- Job: body of a sealed, fanless stage light; carries the LED board, sheds its heat and pivots in two arms.
- Datum: middle of the tilt axis; x along it, z forwards.
- Window frame at z = 45, rear cover at z = −42: each eight M4 screws on a 250 mm circle, from 22.5°. Cover's O-ring: radius 109 to 113.
- LED board, 206 mm, 95 W, on a thermal pad. Pad, board and optics stand 27.4 mm high; the glass starts at z = 47. M3 screws: six at radius 47.3, from 0°; (±25, ±87); (±88, ±22). M4: centre, (±71, ±65.5).
- Cable plug, 16 x 11, passes at (0, 22).
- Driver board behind: M3 at (±62, −25), (±62, −61).
- Mains supply in the rear cover, so the body is earthed: M4 screw and ring terminal at (0, 88), z = 0, on bare metal.
- Arms' inside faces at x = ±134, M8 studs reaching 15 mm in, 138 N each. Rubber washers 22 x 11.5 x 2, squeezed by at most a quarter.
- Air 40 °C, outside at most 85 °C, IP65.
- 10,000 a year.

Heat and sealing both point to one aluminium casting. A380 is die cast, then milled on the deck, rims and posts, tapped and powder coated, with the threads and the face of the earth post masked.

The deck lies at z = 18, which leaves 1.5 mm between the optics and the glass. It is 4 mm thick, with bosses behind it that give the board's screws 8 mm of thread.

58 fins stand 16 mm proud of the wall. They add about 0.16 m² to a bare wall of 0.06 m². They run along z, so they draw straight from the die with 1° of draft. Eight of them merge with the columns for the M4 screws, whose blind threads stay outside the seals. At the rear the rim widens to a radius of 115 mm to back the O-ring.

The pivot bosses need two slides. Each ends in a 12 mm spigot, 1.5 mm high, which centres the rubber washer and stops its squeeze at a quarter. The M8 threads are blind and 17 mm deep.

Four cored holes in the deck locate and clamp the casting for milling.

The part in FreeCAD (millimetres):

```python
"""Housing."""

import FreeCAD as App
import Part
from FreeCAD import Vector
from math import asin, cos, degrees, radians, sin, sqrt, tan


def polar(r, angle):
    return r * cos(radians(angle)), r * sin(radians(angle))


def corners(w, h, y=0):
    return [(i * w / 2, y + j * h / 2) for j in (1, -1) for i in (1, -1)]


PITCH = {3: 0.5, 4: 0.7, 8: 1.25, 12: 1.5, 16: 1.5}
THREAD_DEPTH = {3: 7.5, 4: 10, 8: 17}  # blind threads
SCREW_R, SCREW_ANGLES = 125, [22.5 + 45 * k for k in range(8)]
COLUMNS = [polar(SCREW_R, a) for a in SCREW_ANGLES]
LENS_PITCH = 41
MASK_SCREWS = [(0, 0), *corners(142, 131)]
LED_BOARD_D = 206
LED_SCREWS = [*[polar(LENS_PITCH * 2 / sqrt(3), 60 * k) for k in range(6)],
              *corners(50, 174), *corners(176, 44)]  # each emitter has two fixings within 28 mm
LOOM = (0, 22)
LOOM_SLOT = (26, 15)
RIM_Z = 45
DECK_Z, BOSS_Z, POST_Z, REAR_Z = 18, 10, 0, -42
BODY_R, CHAMBER_R, FLANGE_R, WALL, DRAFT = 111, 105.5, 115, 4, 1.5
FINS, FIN_STEP = 29, 45 / 8  # from one pivot to the other
FIN_R, FIN_T, FIN_DRAFT, COLUMN_D, ROOT_R = 127, 4.5, 1, 11, 1
ROOT_ANGLE = degrees(asin((FIN_T / 2 + ROOT_R) / (BODY_R + ROOT_R)))  # from a fin's middle to its root
PIVOT_X, PIVOT_D = 132.5, 22
SPIGOT_D, SPIGOT_H, PIVOT_CORE = 12, 1.5, 22  # the spigot carries the friction washer and limits its squeeze
CLAMP_R, CLAMP_ANGLES, CLAMP_D, CLAMP_SEAT_R = 94, (60, 120, 240, 300), 6.2, 18  # cored for the milling fixture
CLAMPS = [polar(CLAMP_R, a) for a in CLAMP_ANGLES]
DRIVER_HOLES = (124, 36)
DRIVER_Y = -43
DRIVER_SCREWS = corners(*DRIVER_HOLES, DRIVER_Y)
HOUSING_EARTH = (0, 88)
COVER_T = 3
ROOM_R = BODY_R - WALL
ORIGIN, Z_AXIS = Vector(0, 0, 0), Vector(0, 0, 1)


def turned(*points):
    """A solid of revolution about z from (r, z) points."""
    outline = Part.makePolygon([Vector(r, 0, z) for r, z in (*points, points[0])])
    return Part.Face(outline).revolve(ORIGIN, Z_AXIS, 360)


def posts(places, d, z0, z1, draft=2):
    """Round posts of diameter d at z0 that narrow toward z1."""
    h = abs(z1 - z0)
    bottom, top = d / 2, d / 2 - h * tan(radians(draft))
    if z1 < z0:
        bottom, top = top, bottom
    return [Part.makeCone(bottom, top, h, Vector(x, y, min(z0, z1))) for x, y in places]


def edges_at(shape, z):
    """The edges of a shape that lie at height z"""
    return [e for e in shape.Edges
            if not e.Degenerated and all(abs(v.Z - z) < 1e-6 for v in e.Vertexes)]


def blind_thread(d):
    """A blind thread down from z = 0, drilled two pitches deeper."""
    depth, core = THREAD_DEPTH[d], round(d - PITCH[d], 1) / 2
    floor = -depth - 2 * PITCH[d]
    return turned((0, 0), (d / 2, 0), (d / 2, -depth), (core, -depth), (core, floor), (0, floor))


def front(places, z):
    return [App.Placement(Vector(x, y, z), App.Rotation()) for x, y in places]


def back(places, z):
    return [App.Placement(Vector(x, y, z), App.Rotation(Vector(0, 1, 0), 180)) for x, y in places]


def sides(x):
    return [App.Placement(Vector(side * x, 0, 0), App.Rotation(Vector(0, 1, 0), 90 * side)) for side in (1, -1)]


def placed(shape, place):
    shape = shape.copy()
    shape.Placement = place
    return shape


def gear_room():
    """The hollow behind the deck, round its bosses and posts"""
    under = DECK_Z - WALL
    room = posts([(0, 0)], 2 * ROOM_R, REAR_Z, under, DRAFT)[0]
    room = room.makeFillet(ROOT_R, edges_at(room, under))
    for places, d, z in ((MASK_SCREWS + LED_SCREWS, 9, BOSS_Z), (DRIVER_SCREWS, 8, POST_Z), ([HOUSING_EARTH], 11, POST_Z)):
        room = room.cut(posts(places, d, under, z, 3))
    return room


def loom_hole():
    """The slot for the loom, wider toward the deck's face"""
    x, y = LOOM
    length, width = LOOM_SLOT
    z, reach = DECK_Z - WALL, (length - width) / 2
    r0, r1 = width / 2, width / 2 + WALL * tan(radians(5))
    section = [Vector(x - reach, y + v, z + h) for v, h in ((-r0, 0), (r0, 0), (r1, WALL), (-r1, WALL), (-r0, 0))]
    hole = Part.Face(Part.makePolygon(section)).extrude(Vector(2 * reach, 0, 0))
    ends = []
    for side in (1, -1):
        centre = Vector(x + side * reach, y, z)
        ends.append(Part.makeCone(r0, r1, WALL, centre, Z_AXIS, 180).rotated(centre, Z_AXIS, -90 * side))
    return hole.fuse(ends).removeSplitter()


def lamp_room():
    """The hollow before the deck, with the cored holes for loom and fixture"""
    room = posts([(0, 0)], 2 * CHAMBER_R, RIM_Z, DECK_Z)[0]
    room = room.makeFillet(ROOT_R, edges_at(room, DECK_Z))
    # seats that lie below the milled face
    top, bottom = DECK_Z + ROOT_R, DECK_Z - 0.5
    seat = posts([(CHAMBER_R, 0)], 2 * CLAMP_SEAT_R, top, bottom, 10)[0]
    board = posts([(0, 0)], LED_BOARD_D + 2 * 1.2, top, bottom, 10)[0]
    seats = [seat.rotated(ORIGIN, Z_AXIS, a).common(board) for a in CLAMP_ANGLES]
    room = room.fuse(loom_hole()).fuse(seats)
    return room.fuse(posts(CLAMPS, CLAMP_D, DECK_Z - WALL, DECK_Z, -5)).removeSplitter()


def riser(x, y, lean):
    """A line up a drafted side from the rear to the rim, leaning toward the angle given"""
    h = RIM_Z - REAR_Z
    foot = Vector(x, y, REAR_Z)
    return Part.makeLine(foot, foot + Vector(*polar(h * tan(radians(FIN_DRAFT)), lean), h))


def fin_sides(angle):
    """One fin's sides from root to root, with a screw column at its tip where there is a screw"""
    y = FIN_T / 2
    root_x, root_y = polar(BODY_R + ROOT_R, ROOT_ANGLE)
    if angle in SCREW_ANGLES:
        tip_x, tip_r = SCREW_R, COLUMN_D / 2
    else:
        tip_x, tip_r = FIN_R - y, y
    neck = tip_x - sqrt(tip_r ** 2 - y ** 2)
    neck_angle = degrees(asin(y / tip_r))

    faces = [riser(neck, -y, neck_angle).revolve(Vector(tip_x, 0, 0), Z_AXIS, 360 - 2 * neck_angle)]
    for side in (1, -1):
        axis = Vector(0, 0, side)
        root = riser(*polar(BODY_R, side * ROOT_ANGLE), 180 + side * ROOT_ANGLE)
        faces.append(root.revolve(Vector(root_x, side * root_y, 0), axis, 90 - ROOT_ANGLE))
        faces.append(riser(root_x, side * y, -90 * side).extrude(Vector(neck - root_x, 0, 0)))
        if angle in SCREW_ANGLES:
            # the corner between fin and column opens into a round toward the rim
            corner = riser(neck, side * y, -90 * side)
            faces.append(corner.revolve(Vector(neck, side * y, 0), axis, 90 - neck_angle))
    return [face.rotated(ORIGIN, Z_AXIS, angle) for face in faces]


def housing_casting():
    # fins and screw columns
    angles = [half + (k + 2) * FIN_STEP for half in (0, 180) for k in range(FINS)]
    faces = []
    for angle, following in zip(angles, angles[1:] + [angles[0] + 360]):
        faces += fin_sides(angle)
        wall = riser(*polar(BODY_R, ROOT_ANGLE), 180 + ROOT_ANGLE)
        wall = wall.revolve(ORIGIN, Z_AXIS, following - angle - 2 * ROOT_ANGLE)
        faces.append(wall.rotated(ORIGIN, Z_AXIS, angle))
    ends = []
    for z in (REAR_Z, RIM_Z):
        edges = [e for face in faces for e in edges_at(face, z)]
        ends.append(Part.Face(Part.Wire(Part.sortEdges(edges)[0])))
    skin = Part.makeCompound(faces + ends)
    skin.sewShape()
    body = Part.makeSolid(skin.Shells[0])

    flange = posts([(0, 0)], 2 * FLANGE_R, REAR_Z, REAR_Z + COVER_T, 3)[0]  # a wide rim for the cover's seal
    body = body.fuse(flange.rotated(ORIGIN, Z_AXIS, 90))  # its seam lies within a fin
    pivot = turned((0, -PIVOT_CORE), (2.2, -PIVOT_CORE), (3.1, SPIGOT_H), (SPIGOT_D / 2, SPIGOT_H), (SPIGOT_D / 2, 0),
                   (PIVOT_D / 2, 0), (PIVOT_D / 2 + 0.5, ROOM_R - PIVOT_X), (0, ROOM_R - PIVOT_X))
    for place in sides(PIVOT_X):
        body = body.fuse(placed(pivot, place))
    return body.cut(lamp_room()).cut(gear_room())


threads = []
for places, d in ((MASK_SCREWS, 4), (LED_SCREWS, 3)):
    threads += [Part.makeCylinder(d / 2, DECK_Z - BOSS_Z, Vector(x, y, BOSS_Z)) for x, y in places]
for d, places in ((3, back(DRIVER_SCREWS, POST_Z)), (8, sides(PIVOT_X + SPIGOT_H)),
                  (4, front(COLUMNS, RIM_Z) + back(COLUMNS, REAR_Z) + back([HOUSING_EARTH], POST_Z))):
    thread = blind_thread(d)
    threads += [placed(thread, place) for place in places]

result = housing_casting().cut(threads).removeSplitter()
Part.show(result)
```
